Where a servo's lead leaves its metal case, something must close the gap, hold the lead and keep it off the edges.
- Lead: three wires side by side, each 1.4 mm, so 4.2 x 1.4 mm, leaving straight through the wall.
- Opening: a notch 5.6 mm wide and 3.6 mm high in a wall 1.3 mm thick. It is open at the bottom until the cover closes it.
- The part is threaded on the lead first, then pushed into the notch from below by hand.
- Room: 8 mm outside the wall. Inside, 2 mm along the lead and 7.6 mm across it.
- The lead is tugged and bent in every direction. The part must not pull out through the notch.
- Grit, damp, and grease from inside. No water rating.
- 10,000 a year.

Sealing round three wires in a notch calls for something soft, and the grease for nitrile rubber. It is transfer moulded, with a flat core for the lead's passage.

The waist in the notch is 6.0 x 4.0 mm, 0.4 more than the opening each way. Notch and cover squeeze the rubber onto the lead: 0.4 of the 1.8 mm beside it is 22%, and 0.4 of the 2.6 mm above and below is 15%.

Inside the wall a flange 7 mm wide and 1 mm thick overlaps the notch by 0.7 mm a side, so a tug can't draw the grommet out. Outside, the body is also 7 mm wide at the wall, which holds it the other way.

From there it tapers over 5.5 mm to 5.8 x 3.0. The thinner end gives more easily, so a bent lead curves gradually and doesn't kink at the case.

The model, in CadQuery:

```python
"""Grommet. x = 0 is the case's outer face; the lead runs along x."""

import cadquery as cq

CASE_L = 40
ROOM_L = 37.4
WIRE_D = 1.4
NOTCH_W, NOTCH_H = 5.6, 3.6
GROMMET_W, GROMMET_L, GROMMET_TIP_W, GROMMET_TIP_H, GROMMET_R = 7, 5.5, 5.8, 3, 0.9
GROMMET_FLANGE_T, GROMMET_SQUEEZE = 1, 0.2  # the notch squeezes the rubber 15 to 22% onto the lead

wall, height = (CASE_L - ROOM_L) / 2, NOTCH_H + 2 * GROMMET_SQUEEZE

base = cq.Sketch().rect(GROMMET_W, height).vertices().fillet(GROMMET_R).reset()
tip = cq.Sketch().rect(GROMMET_TIP_W, GROMMET_TIP_H).vertices().fillet(GROMMET_R).reset()

body = (
    cq.Workplane("YZ", origin=(-GROMMET_L, 0, 0))
    .placeSketch(tip, base.moved(cq.Location(cq.Vector(0, 0, GROMMET_L))))
    .loft()
)
neck = cq.Workplane("YZ").rect(NOTCH_W + 2 * GROMMET_SQUEEZE, height).extrude(wall)
flange = (
    cq.Workplane("YZ")
    .workplane(offset=wall)
    .rect(GROMMET_W, height)
    .extrude(GROMMET_FLANGE_T)
)
lead = cq.Workplane("YZ").slot2D(3 * WIRE_D, WIRE_D).extrude(GROMMET_L, both=True)

result = body.union(neck).union(flange).cut(lead)
```
